- Upper half of a gearbox split through its shaft axes; it also guides the gear shift. X from the left end face, Y from the spindle axis, Z from the joint.
- Case rim: X 0 to 565, Y -295 to 155. Eight M12 at X 22, 196, 369, 543, Y -282 and 142; 8 mm dowels at (65, -282), (500, 142).
- Bearings (left faces): Y 0: 6208 at X 18 and 242, 6210 at 278, 6212 at 529. Y -135: 6208 at 18 and 529.
- 20 mm shift rods: Z 105, Y -100 and -170, stroke 55. Fork hubs stop at X 73.5 and 373.5, the lever's dog on the second rod at X 497.5. M12 detents at X 270.
- Lever shaft, 20 mm: X 454, Y -232; its head rests at Z 183. Lever tower: opening 68 x 28 at X 503, Y -100; four M8, 64 x 66 apart.
- Gears reach Z 102.
- End caps: four M8 each, at 45°, on 100 mm circles; at the 6212 on 128 mm.
- Filler breather G1/2: X 160, Y 40.
- The case's M12 foot screws, at X 110 and 455, Y -282 and 142, are tightened through the lid's flange.
- Tooth force lifts a shaft with 386 / 0.099 = 3.9 kN. The lid also lifts the gearbox, about 250 kg.
- Splashed oil.
- 60 yearly.

Half bearing seats, rod guides and lever mounts all have to keep their places to each other, so I make them one iron casting. Iron also damps gear noise, and a sand mould suits 60 a year. The casting is stress relieved before milling, so that the seats stay round.

Walls are 14 mm and the joint flange 20 mm. Eight M12 screws hold the lid down; even if one took the whole 3.9 kN, it would bear only 3,900 / 84 = 46 N/mm². A wall in the middle carries a boss 70 mm long for the two bearings that meet there.

The rods run in guides hanging from the ceiling. I let these guides end where the fork hubs must stop, which saves separate stops. Each rod bore is drilled from one end face through both of its guides, so they line up.

The lever tower stands on a 4 mm pad, which is quick to mill. The two lifting eyes have bosses 20 mm high. Their blind holes end 5 mm above the ceiling, so no oil gets out along the threads.

The model, in CadQuery:

```python
"""Gear lid. The left end face, the brief's X 0, lies at x = 40."""

import math
import cadquery as cq

SIDES = (-1, 1)
SLIP = 0.02  # clearance of the dowels, added to their holes
CAST_R = 6
PAD = 4
CLEARANCE = {3: 3.4, 4: 4.5, 5: 5.5, 6: 6.6, 8: 9, 10: 11, 12: 13.5, 16: 17.5, 20: 22}  # ISO 273, medium
PITCH = {3: 0.5, 4: 0.7, 5: 0.8, 6: 1, 8: 1.25, 10: 1.5, 12: 1.75, 16: 2, 20: 2.5}
TAP_DRILL = {3: 2.5, 4: 3.3, 5: 4.2, 6: 5, 8: 6.8, 10: 8.5, 12: 10.2, 16: 14, 20: 17.5}
TAP_RUNOUT = 3  # pitches of drilled hole under a blind thread
OIL_PORT = 20.96
BOX_X, BOX_Y, BOX_WALL, BOX_MID = (40, 605), (-267, 127), 14, 310
LID_H = 165
BOX_FLANGE = 28
BOX_FLANGE_T = 20
BOX_BOLT_YS = (BOX_Y[0] - 15, BOX_Y[1] + 15)
LID_BOLT_XS, BOX_FOOT_XS = (62, 236, 409, 583), (150, 495)
LID_DOWELS = [(105, BOX_BOLT_YS[0]), (540, BOX_BOLT_YS[1])]
LID_EYES, EYE_BOSS = [(150, -40), (470, -40)], 20
BOSS_L = 40
LAY_Y = -135
FACE = 25
SHIFT = 55
GROOVE_W = 13
STAGE_XS = (100, 400)  # left face of each stage's left fixed gear
BEARINGS = {6208: (40, 80, 18), 6210: (50, 90, 20), 6212: (60, 110, 22), 6307: (35, 80, 21)}
LEFT_BEARING_X, INPUT_BEARING_X, TAIL_BEARING_X, RIGHT_BEARING_X = 58, 282, 318, 569  # left faces
SMALL_CAP = (120, 100)
LARGE_CAP = (146, 128)
CAPS = [(BOX_X[0], 0, -1, SMALL_CAP), (BOX_X[0], LAY_Y, -1, SMALL_CAP), (BOX_X[1], LAY_Y, 1, SMALL_CAP), (BOX_X[1], 0, 1, LARGE_CAP)]
END_PLAY, FLOAT = 0.2, 0.4  # of the locating bearings; of the two that float in the middle wall
BORE_CLIPS = [(83.5, 2.5, INPUT_BEARING_X + BEARINGS[6208][2] + FLOAT), (93.5, 3, TAIL_BEARING_X + BEARINGS[6210][2] + FLOAT)]  # DIN 472 behind those two: groove, thickness, x
ROD_D, ROD_Z, ROD_OFFSET = 20, 105, 35
ROD_YS = (LAY_Y + ROD_OFFSET, LAY_Y - ROD_OFFSET)
FORK_XS = [x + SHIFT + FACE + GROOVE_W / 2 for x in STAGE_XS]
FORK_BOSS = 36
DOG_L = 32
TOP_PIVOT_X = 554
FRONT_PIVOT_X = 494
FRONT_PIVOT_Y = -232
FRONT_LEVER_Z = 198
CRANK_HUB = 36
LEVER_HEAD = (38, 30)
DOG_X = FRONT_PIVOT_X + SHIFT / 2
TOWER_X = -11
TOWER_FLANGE = (90, 88, 12)
TOWER_MOUTH = (68, 28)
TOWER_BOLTS = [(TOWER_X + s * 32, t * 33) for s in SIDES for t in SIDES]
DETENT_MOUTH = (14, 25)  # above the plunger's thread: bore, depth
BREATHER = (200, 40)


def around(middle, size):
    return (middle - size / 2, middle + size / 2)


def grid(xs, ys):
    return [(x, y) for x in xs for y in ys]


def block(x, y, z):
    return cq.Workplane("XY", origin=(x[0], y[0], z[0])).box(x[1] - x[0], y[1] - y[0], z[1] - z[0], centered=False)


def boss(d, plane, level, points, length):
    """Cylinders square to a plane, from a level along its normal."""
    return cq.Workplane(plane).workplane(offset=level).pushPoints(points).circle(d / 2).extrude(length)


def tap(d, plane, level, points, depth):
    """Blind tapped holes."""
    runout = math.copysign(TAP_RUNOUT * PITCH[d], depth)
    return boss(d, plane, level, points, depth).union(boss(TAP_DRILL[d], plane, level, points, depth + runout))


def lead_in(d, at, way, size=1.0):
    return cq.Solid.makeCone(d / 2 + size, d / 2, size, cq.Vector(*at), cq.Vector(*way))


def gearbox_shell():
    """Walls, parting flange and bearing bosses of the lid; liquid sealant closes its joint."""
    bays = [(BOX_X[0] + BOX_WALL, BOX_MID - BOX_WALL / 2), (BOX_MID + BOX_WALL / 2, BOX_X[1] - BOX_WALL)]
    flange = (BOX_Y[0] - BOX_FLANGE, BOX_Y[1] + BOX_FLANGE)
    shell = (
        block(BOX_X, BOX_Y, (0, LID_H)).edges("|Z").fillet(10)
        .union(block(BOX_X, flange, (0, BOX_FLANGE_T)).edges("|Z").fillet(10))
    )
    for bay in bays:
        room = block(bay, (BOX_Y[0] + BOX_WALL, BOX_Y[1] - BOX_WALL), (0, LID_H - BOX_WALL))
        shell = shell.cut(room.edges("|Z").fillet(8).faces(">Z").edges().fillet(CAST_R))
    return (
        shell
        .union(boss(SMALL_CAP[0], "YZ", BOX_X[0], [(0, 0), (LAY_Y, 0)], BOSS_L))
        .union(boss(SMALL_CAP[0], "YZ", BOX_X[1], [(LAY_Y, 0)], -BOSS_L))
        .union(boss(LARGE_CAP[0], "YZ", BOX_X[1], [(0, 0)], -BOSS_L))
        .union(boss(SMALL_CAP[0], "YZ", BOX_MID - 34, [(0, 0)], 70))
        .intersect(block(BOX_X, flange, (0, LID_H)))
    )


def gearbox_bores(body):
    small, tail, large = (BEARINGS[n][1] for n in (6208, 6210, 6212))
    left, wide = [(0, 0), (LAY_Y, 0)], BEARINGS[6208][2]
    body = (
        body
        .cut(boss(small - 10, "YZ", BOX_X[0], left, BOX_X[1] - BOX_X[0]))
        .cut(boss(small, "YZ", BOX_X[0], left, LEFT_BEARING_X + wide - BOX_X[0]))
    )
    for d, shoulder in ((small, INPUT_BEARING_X - FLOAT), (tail, TAIL_BEARING_X - FLOAT)):
        body = body.cut(boss(d, "YZ", shoulder, [(0, 0)], BOX_X[1] - shoulder))
    for d, thick, x in BORE_CLIPS:
        body = body.cut(boss(d, "YZ", x, [(0, 0)], thick + 0.15))
    body = (
        body
        .cut(boss(small, "YZ", BOX_X[1], [(LAY_Y, 0)], -(BOX_X[1] - RIGHT_BEARING_X + END_PLAY)))
        .cut(boss(large - 10, "YZ", BOX_X[1], [(0, 0)], -BOSS_L))
        .cut(boss(large, "YZ", BOX_X[1], [(0, 0)], -(BOX_X[1] - RIGHT_BEARING_X)))
        .cut(boss(CLEARANCE[12], "XY", 0, grid(BOX_FOOT_XS, BOX_BOLT_YS), BOX_FLANGE_T))  # a long key reaches the foot screws through both flanges
    )
    for x, y, way, (_, bolts) in CAPS:
        points = [(y + s * bolts / math.sqrt(8), bolts / math.sqrt(8)) for s in SIDES]
        body = body.cut(tap(8, "YZ", x, points, -way * 20))
    return body


def gear_lid_casting():
    guides = [  # of each shift rod; their ends stop fork and dog
        [(BOX_X[0], FORK_XS[0] - FORK_BOSS / 2 - SHIFT), around(BOX_MID, 30)],
        [(BOX_MID - 15, FORK_XS[1] - FORK_BOSS / 2 - SHIFT), (DOG_X + DOG_L / 2, BOX_X[1])],
    ]
    casting = gearbox_shell()
    for y, spans in zip(ROD_YS, guides):
        for x in spans:
            casting = casting.union(block(x, around(y, 36), (ROD_Z - 18, LID_H)).edges("|X").fillet(12))
    tower_foot = block(
        around(tower[0] + TOWER_X, TOWER_FLANGE[0]), around(tower[1], TOWER_FLANGE[1]), (LID_H, LID_H + PAD)
    ).edges("|Z").fillet(10)
    return (
        casting
        .union(boss(40, "XY", LID_H, [seat[:2]], seat[2] - LID_H))
        .union(boss(40, "XY", LID_H, LID_EYES, EYE_BOSS))
        .union(boss(40, "XY", LID_H, [BREATHER], PAD))
        .union(tower_foot)
    )


tower, ceiling = (TOP_PIVOT_X, ROD_YS[0]), LID_H - BOX_WALL
seat = (FRONT_PIVOT_X, FRONT_PIVOT_Y, FRONT_LEVER_Z - LEVER_HEAD[1] / 2)

lid = gearbox_bores(gear_lid_casting())
for x, y, way in zip(BOX_X, ROD_YS, (1, -1)):
    lid = lid.cut(boss(ROD_D, "YZ", x, [(y, ROD_Z)], way * BOX_MID))
    lid = lid.cut(lead_in(ROD_D, (x, y, ROD_Z), (way, 0, 0)))

tower_mouth = (
    cq.Workplane("XY", origin=(tower[0] + TOWER_X, tower[1], ceiling))
    .slot2D(*TOWER_MOUTH)
    .extrude(BOX_WALL + PAD)
)
tower_bolts = [(tower[0] + x, tower[1] + y) for x, y in TOWER_BOLTS]

lid = (
    lid
    .cut(boss(ROD_D, "XY", seat[2], [seat[:2]], ceiling - seat[2]))
    .cut(lead_in(ROD_D, seat, (0, 0, -1)))
    .cut(boss(CRANK_HUB + 2, "XY", ceiling, [seat[:2]], -CAST_R))
    .cut(boss(12, "XY", ROD_Z, grid([BOX_MID], ROD_YS), LID_H))
    .cut(boss(DETENT_MOUTH[0], "XY", LID_H, grid([BOX_MID], ROD_YS), -DETENT_MOUTH[1]))
    .cut(tower_mouth)
    .cut(boss(8, "XY", ceiling, tower_bolts, BOX_WALL + PAD))
    .cut(boss(OIL_PORT, "XY", ceiling, [BREATHER], BOX_WALL + PAD))
    .cut(tap(12, "XY", LID_H + EYE_BOSS, LID_EYES, -23.5))
    .cut(boss(CLEARANCE[12], "XY", 0, grid(LID_BOLT_XS, BOX_BOLT_YS), BOX_FLANGE_T))
    .cut(boss(8 + SLIP, "XY", 0, LID_DOWELS, BOX_FLANGE_T))
)

result = lid
```
